A servo motor's position sensor needs a closed, IP67 housing on the motor's rear face, which is the datum. The sensor is 84 mm across up to 13 mm behind that face and 78 mm across up to 27 mm, and its plug and wires reach 38 mm behind it within a 31 mm radius, though beyond 27 mm none of this lies more than 10 mm to the left of the axis, seen from the rear; the face is flat out to a 69 mm radius and has four M4 threads on a 106 mm circle at 45° and an 88 mm boss, 2 mm high, that centres a 1 mm gasket. On top, centred 20 mm behind the face, sits a receptacle with a 38.1 mm square flange, M3 holes 29.4 mm apart and a 28.6 mm rear body that reaches 12 mm in with its solder cups; the cable's shield must be earthed inside, the whole may be 50 mm long and 70 mm high from the axis to the receptacle's seat, and the yearly need is 3,000.

A thin, closed shell with a flat for the receptacle suits die casting, here in A380. The drum has 3 mm walls and leaves 2 mm round the 84 mm sensor; its rear end narrows, as only the plug and wires reach there. Length is 42 mm.

A 40 mm wide turret carries the receptacle 64 mm above the axis. Its roof is 6 mm thick, so the M3 threads, 4.5 mm deep, stay blind and cannot leak. A counterbore 1.15 mm deep squeezes a 1.5 mm O-ring under the flange.

At the foot, a rebate 0.8 mm deep takes the 1 mm gasket. The four screw lugs stand proud of it and seat on bare metal, which sets the squeeze and earths the cover. The shield's lug is screwed to a boss inside the end wall, 32 mm from the foot, with a blind M3 thread.

The model, in CadQuery:

```python
"""Encoder cover.

The foot is on z = 0, the motor's rear face; z points to the rear and y up.
BRACKET_END, which is that rear face, and the receptacle's x are measured from the motor's front face.
"""

import math
import cadquery as cq

STOCK = 0.5  # left on die castings for machining
CORE_DRAFT = 3
CAST_FILLET = 1
CLEAR = {3: 3.4, 4: 4.5, 5: 5.5, 8: 9}  # clearance holes
GASKET_GAP = 0.8
FLANGE_T = 20
FRAME_L = 187
FRAME_END = FLANGE_T + FRAME_L
HOUSING_L = 39
HOUSING_END = FRAME_END + HOUSING_L
BRACKET_L = 22
BRACKET_END = HOUSING_END + BRACKET_L
COVER_PCD = 106
COVER_R, COVER_DRUM_L, COVER_L, COVER_END_R, COVER_WALL, COVER_LUG_T, COVER_LUG_R, COVER_REBATE_R = 47, 28, 42, 35, 3, 6, 5.5, 48
TURRET_HALF, TURRET_TOP, TURRET_L = 20, 64, 40
TURRET_WALL = 6
SHIELD_AT, SHIELD_BOSS_D, SHIELD_SEAT = (-20, 16), 7.5, 32  # a boss inside the end wall, for the lug that earths the cable's shield
ENCODER = dict(x=288, square=38.1, t=2.4, holes=29.4, screw=3, d=31.8, h=21, rear_d=28.6, rear_l=8, ring=29)  # shell 20
RING_SEAT_DEEP = 1.15
RING_SEAT_OVER = 4.4
SHELL_PLAY = 0.6


def corners(x, y):
    return [(x, y), (-x, y), (-x, -y), (x, -y)]


def turned(points):
    """A round piece from its (radius, z) outline, revolved about z."""
    return cq.Workplane("XZ").polyline(points).close().revolve(360, (0, 0, 0), (0, 1, 0))


def outline(points, radius):
    """A polygon with its corners rounded."""
    return cq.Sketch().polygon([*points, points[0]]).vertices().fillet(radius)


def inside_corner(edge):
    """Whether an edge of the casting is one of the sharp hollow ones that lie flat."""
    z = edge.Center().z
    radius = edge.radius() if edge.geomType() == "CIRCLE" else 0

    def at(level):
        return abs(z - level) < 0.01

    if at(COVER_LUG_T) or at(TURRET_L):  # where the lugs and the turret meet the drum
        return radius > COVER_END_R
    if at(TURRET_L - COVER_WALL):  # round the turret's ceiling, but not where it opens into the drum
        return radius < COVER_END_R - COVER_WALL
    return at(COVER_L - COVER_WALL) and radius > 0


def flange_holes(receptacle, x=0):
    return [(x + u, v) for u, v in corners(receptacle["holes"] / 2, receptacle["holes"] / 2)]


def receptacle_seat(receptacle):
    """Diameters of the opening for a receptacle and of the counterbore for its O-ring"""
    return receptacle["rear_d"] + SHELL_PLAY, receptacle["ring"] + RING_SEAT_OVER


def from_above(height):
    """The top face of a piece that is built along the shaft: x runs along the shaft, y across it."""
    return cq.Plane(origin=(0, height, 0), xDir=(0, 0, 1), normal=(0, 1, 0))


M3_SHALLOW = 4.5
M3_DEEP = 7
ENCODER_AT, ENCODER_SEAT_DEEP = (ENCODER["x"] - BRACKET_END, 0), ENCODER["rear_l"] + 2
ENCODER_HOLES = flange_holes(ENCODER, ENCODER_AT[0])


def cover_casting():
    foot, inner, room = -STOCK, COVER_R - COVER_WALL, TURRET_HALF - TURRET_WALL - 1
    base = cq.Workplane("XY", origin=(0, 0, foot))

    drum = turned([(0, foot), (COVER_R + 0.4, foot), (COVER_R - 0.4, COVER_DRUM_L), (COVER_END_R, COVER_L), (0, COVER_L)])
    drum = drum.edges("%CIRCLE").edges("not <Z").fillet(3)
    turret = base.placeSketch(
        outline([(-TURRET_HALF, 20), (TURRET_HALF, 20), (TURRET_HALF, TURRET_TOP + 1), (-TURRET_HALF, TURRET_TOP + 1)], 1.5)
    ).extrude(TURRET_L + STOCK, taper=1)
    # screw lugs
    lugs = (
        cq.Workplane("XY", origin=(0, 0, foot))
        .polarArray(COVER_PCD / 2 - 4, 45, 360, 4)
        .slot2D(8 + 2 * COVER_LUG_R, 2 * COVER_LUG_R)
        .extrude(COVER_LUG_T + STOCK, taper=2)
    )

    drum_core = turned([(0, foot), (inner + 0.4, foot), (inner - 0.4, COVER_DRUM_L - 1.2), (COVER_END_R - 1.5, COVER_L - COVER_WALL), (0, COVER_L - COVER_WALL)])
    turret_core = (
        cq.Workplane("XY", origin=(0, 0, foot))
        .placeSketch(outline([(-room, 20), (room, 20), (room, TURRET_TOP - TURRET_WALL), (-room, TURRET_TOP - TURRET_WALL)], 2.5))
        .extrude(TURRET_L - COVER_WALL + STOCK, taper=1.6)
    )

    boss_l = COVER_L - COVER_WALL - SHIELD_SEAT + STOCK
    boss = cq.Solid.makeCone(
        SHIELD_BOSS_D / 2,
        SHIELD_BOSS_D / 2 - boss_l * math.tan(math.radians(CORE_DRAFT)),
        boss_l,
        cq.Vector(*SHIELD_AT, COVER_L - COVER_WALL),
        cq.Vector(0, 0, -1),
    )

    casting = drum.union(turret).union(lugs).cut(drum_core).cut(turret_core).union(boss)
    return casting.edges().filter(inside_corner).fillet(CAST_FILLET)


# the foot and the turret's top are machined flat
cover = cover_casting().intersect(
    cq.Workplane("XY").box(2 * TURRET_TOP, 2 * TURRET_TOP, COVER_L + 1, centered=(True, True, False))
)
cover = cover.cut(
    cq.Workplane("XY").polarArray(COVER_PCD / 2, 45, 360, 4).circle(CLEAR[4] / 2).extrude(COVER_LUG_T)
)
shield_seat = cq.Workplane("XY", origin=(*SHIELD_AT, SHIELD_SEAT))
cover = cover.cut(shield_seat.circle(SHIELD_BOSS_D / 2).extrude(-STOCK))
cover = cover.cut(cq.Workplane("XY", origin=(*SHIELD_AT, SHIELD_SEAT)).circle(3 / 2).extrude(M3_DEEP))

# the gasket's rebate; the lugs stay proud of it
rebate = (
    cq.Workplane("XY")
    .circle(COVER_REBATE_R)
    .extrude(GASKET_GAP)
    .union(cq.Workplane("XY").box(2 * (TURRET_HALF + 1), TURRET_TOP + 1, GASKET_GAP, centered=(True, False, False)))
)
cover = cover.cut(rebate)

opening_d, ring_seat_d = receptacle_seat(ENCODER)
cover = (
    cover.copyWorkplane(cq.Workplane(from_above(TURRET_TOP)))
    .pushPoints([ENCODER_AT])
    .cboreHole(opening_d, ring_seat_d, RING_SEAT_DEEP, ENCODER_SEAT_DEEP)
    .pushPoints(ENCODER_HOLES)
    .hole(3, M3_SHALLOW)
)

result = cover
```
